One end of each conveyor roller has to hold the roller's bearing and take its drive from 5 mm round belts. One belt arrives from the neighbour on one side, another leads on to the next. Count from the hub's outer end: the belts run at 14 and 24 mm, on a pitch diameter of 38 mm, and the roller's steel tube begins at 32 mm. The tube is 41.3 mm outside, with a seat of 38.7 mm bore and 13 mm depth. The ball bearing is 12 x 28 x 8 mm, flush with the outer end, and a fixed axle up to 14.3 mm thick passes through. The carton's share is at most 75 N. Build 360 a year.

Bearing seat, belt grooves and tube fit must all share one axis, so the hub is a single turned piece of aluminium. The collar is 41 mm across and 32 mm long, just under the tube's outside.

Two round-bottomed grooves, 6 mm wide with a 33 mm root, put a 5 mm belt on the 38 mm pitch diameter. The first begins 3 mm behind the bearing seat, so the two do not weaken each other. The seat is bored 0.01 mm under the bearing's 28 mm. Behind it the bore narrows to 24 mm, a shoulder that stops the outer ring and still clears the axle by nearly 5 mm all round.

A plug of 38.78 mm by 12 mm presses into the tube with 0.08 mm of interference; a 1 mm chamfer starts it. The part is anodised against belt wear, with the fits masked.

The model, in CadQuery:

```python
"""Drive hub."""

import cadquery as cq

BEARING_TIGHT = 0.01
ROLLER_BEARING = (12, 28, 8)
TUBE_SEAT = 38.7
HUB_D = 41
HUB_PLUG = TUBE_SEAT + 0.08
HUB_PLUG_L = 12
HUB_THROAT = 24
DRIVE_HUB_L = 32
GROOVES = (14, 24)
GROOVE_W = 6
HUB_ROOT = 33


def belt_grooves(root):
    return (
        cq.Workplane("XZ")
        .pushPoints([(root / 2 + GROOVE_W, z) for z in GROOVES])
        .slot2D(2 * GROOVE_W, GROOVE_W)
        .revolve(360, (0, 0, 0), (0, 1, 0))
    )


result = (
    cq.Workplane("XY")
    .circle(HUB_D / 2)
    .extrude(DRIVE_HUB_L)
    .faces(">Z")
    .workplane()
    .circle(HUB_PLUG / 2)
    .extrude(HUB_PLUG_L)
    .faces(">Z")
    .edges()
    .chamfer(1)
    .faces(">Z")
    .workplane()
    .hole(HUB_THROAT)
    .faces("<Z")
    .workplane()
    .hole(ROLLER_BEARING[1] - BEARING_TIGHT, ROLLER_BEARING[2])
    .faces("<Z")
    .edges(cq.selectors.RadiusNthSelector(0))
    .chamfer(0.5)
    .cut(belt_grooves(HUB_ROOT))
)
```
